Circuit breakers in a wall box clip onto this part, and each box takes two. Datum: middle of the part, on its back face.

- Devices fit the IEC 60715 top-hat profile: 35 over the lips, 7.5 high, 1 thick, trough 27. They must slide along it freely.
- Twelve devices of 18 sit side by side, 216 in all.
- It is screwed to two flat faces by M5 screws at x = ±100. Each head with its washer is 4.3 high and 10 across. The screw positions vary by a few millimetres along the part.
- Devices and wires weigh 20 N; clipping one on adds a 60 N push to the rear, anywhere along the row.
- It must conduct to the screws for bonding, and resist rust indoors unpainted.
- 60,000 a year.

The standard fixes the profile, which leaves stock, length and holes. Galvanised steel DX51D arrives protected and conductive, so no finishing step follows. The coil is slotted, roll-formed and cropped, which suits an even section made 60,000 times.

The length is 225, leaving 9 beyond the twelve devices. It is also nine slot pitches of 25, so every crop falls midway between slots. The slots are 15 x 5.3: they pass M5 and take up error along the rail. The end slots lie at x = ±100, over the supports.

Screw head, washer and sheet stack to 5.3, below the 7.5 lips, so devices slide over the screws and the whole length is usable.

A 60 N push at mid-span gives 60 x 200 / 4 = 3,000 N·mm. At the slotted section, about 64 mm³, that is 47 N/mm².

CAD program (FreeCAD, mm):

```python
"""DIN rail."""

import FreeCAD as App
import Part
from FreeCAD import Vector

RAIL_W, RAIL_H, RAIL_TROUGH, RAIL_T, RAIL_R = 35, 7.5, 27, 1, 0.8
RAIL_L, SLOT_L, SLOT_W, SLOT_PITCH = 225, 15, 5.3, 25

# Corners of the bends, as (y, z) on the +y half
OUTSIDE = [(RAIL_TROUGH / 2, 0), (RAIL_TROUGH / 2 - RAIL_T, RAIL_H)]
INSIDE = [(RAIL_TROUGH / 2, RAIL_H - RAIL_T), (RAIL_TROUGH / 2 - RAIL_T, RAIL_T)]
RAIL_HALF = [OUTSIDE[0], INSIDE[0], (RAIL_W / 2, RAIL_H - RAIL_T),
             (RAIL_W / 2, RAIL_H), OUTSIDE[1], INSIDE[1]]
RAIL_OUTLINE = RAIL_HALF + [(-y, z) for y, z in reversed(RAIL_HALF)]


def round_bends(shape, corners, radius):
    """Round the lengthwise edges at the given corners, on both sides of the rail."""
    edges = [e for e in shape.Edges
             if abs(e.Length - RAIL_L) < 1e-4
             and any(abs(abs(e.CenterOfMass.y) - y) < 1e-4 and abs(e.CenterOfMass.z - z) < 1e-4
                     for y, z in corners)]
    return shape.makeFillet(radius, edges)


def slot_overall(length, width, height):
    """Upright slot along x, centred on the origin, with its base at z = 0."""
    r = width / 2
    x = length / 2 - r
    wire = Part.Wire([
        Part.LineSegment(Vector(-x, -r, 0), Vector(x, -r, 0)).toShape(),
        Part.Arc(Vector(x, -r, 0), Vector(x + r, 0, 0), Vector(x, r, 0)).toShape(),
        Part.LineSegment(Vector(x, r, 0), Vector(-x, r, 0)).toShape(),
        Part.Arc(Vector(-x, r, 0), Vector(-x - r, 0, 0), Vector(-x, -r, 0)).toShape(),
    ])
    return Part.Face(wire).extrude(Vector(0, 0, height))


points = [Vector(-RAIL_L / 2, y, z) for y, z in RAIL_OUTLINE]
section = Part.Face(Part.makePolygon(points + points[:1]))
rail = section.extrude(Vector(RAIL_L, 0, 0))
rail = round_bends(rail, OUTSIDE, RAIL_R + RAIL_T)
rail = round_bends(rail, INSIDE, RAIL_R)

count = RAIL_L // SLOT_PITCH
slot = slot_overall(SLOT_L, SLOT_W, 3 * RAIL_T)
slots = [slot.translated(Vector((i - (count - 1) / 2) * SLOT_PITCH, 0, -RAIL_T))
         for i in range(count)]
rail = rail.cut(slots)

result = rail
Part.show(result)
```
